Gas leaves our turbomolecular pump sideways, through a 36 mm hole in its finned aluminium body. Design the connection piece between that hole and the customer's KF40 hose.

All distances are from the floor of the pocket round the hole. The pocket is 64 mm square with 9 mm corner radii, and the fins beside it stand 15 mm high. Its floor has an O-ring groove, 41 to 49 mm across, and four M5 threads on a 46 mm square; the screws' heads are 8.5 mm across.

The outer end is a standard KF40 flange: 55 mm outside, 3 mm rim, 15 degree back, recess 41.2 mm by 2.5 mm. Its swing clamp is 70 mm across, has lugs beyond that, and reaches 7 mm behind the flange's face. It must close clear of the fins. The bay leaves 80 mm to the clamp's outermost point.

Inside is fore-vacuum, up to 2.5 mbar, with 1 bar outside. The hose comes off and on in service. Yearly need is 300, one per pump.

Length follows from the clamp. With the KF40 face 31 mm from the pocket's floor, the clamp's inner side is at 24 mm and passes the 15 mm fins with 9 mm to spare. The piece still ends well inside the 80 mm allowed.

It is turned in one piece from 304L bar, then the flats are milled and the holes drilled, so there is no welded seam to leak. Stainless steel resists dents in the sealing face better than aluminium when the hose is changed.

The foot is 58 mm square and 8 mm thick, with corners rounded to a 76 mm circle, and has 3 mm of room at each side of the pocket. Its plain underside covers the O-ring groove. The four 5.5 mm holes lie 32.5 mm from the axis, so a screw head's inner edge is at 28.3 mm and the KF rim at 27.5 mm: screws and key go straight in past the flange.

The 36 mm bore continues the body's hole without a step. The 3 mm tube wall sees only 0.1 x 21 / 3 = 0.7 MPa from the air outside.

CAD program (build123d, mm):

```python
"""Foreline stub. KF40 flange on a square foot."""

from collections import namedtuple
from math import radians, tan
from build123d import *

CLEAR = {3: 3.4, 4: 4.5, 5: 5.5, 6: 6.6, 8: 9}
Tap = namedtuple("Tap", "d depth")
PORT_BORE = 36
FOOT_W, FOOT_D, FOOT_T, FOOT_HOLES, STUB_TAP, STUB_D, STUB_L = 58, 76, 8, 46, Tap(5, 10), 42, 31
KF_D = 55
KF_RIM = 3
KF_TAPER = 15
KF_RECESS = 41.2
KF_DEPTH = 2.5
STUB_AT = GridLocations(FOOT_HOLES, FOOT_HOLES, 2, 2).locations
DOWN = (Align.CENTER, Align.CENTER, Align.MAX)


def half_section(*corners):
    """A sketch to revolve, from (diameter, height) corners."""
    with BuildSketch(Plane.XZ) as sketch:
        with BuildLine():
            Polyline([(d / 2, z) for d, z in corners], close=True)
        make_face()
    return sketch.sketch


def ring(bore, d, z, height, mode=Mode.ADD):
    revolve(half_section((bore, z), (d, z), (d, z + height), (bore, z + height)), Axis.Z, mode=mode)


def recess(bore, d, z, height):
    ring(bore, d, z, height, Mode.SUBTRACT)


def drilled(places, d, depth, face):
    with Locations([face * place for place in places]):
        Cylinder(d / 2, depth, align=DOWN, mode=Mode.SUBTRACT)


def above(z):
    return Pos(0, 0, z)


def kf_back(d):
    """Thickness of a KF40 flange at this diameter."""
    return KF_RIM + (KF_D - d) / 2 * tan(radians(KF_TAPER))


with BuildPart() as stub:
    with BuildSketch():
        Rectangle(FOOT_W, FOOT_W)
        Circle(FOOT_D / 2, mode=Mode.INTERSECT)
    extrude(amount=FOOT_T)
    revolve(half_section((0, 0), (STUB_D, 0), (STUB_D, STUB_L - kf_back(STUB_D)), (KF_D, STUB_L - KF_RIM), (KF_D, STUB_L), (0, STUB_L)), Axis.Z)
    recess(0, PORT_BORE, 0, STUB_L)
    recess(0, KF_RECESS, STUB_L - KF_DEPTH, KF_DEPTH)
    drilled(STUB_AT, CLEAR[STUB_TAP.d], FOOT_T, above(FOOT_T))

result = stub.part
```
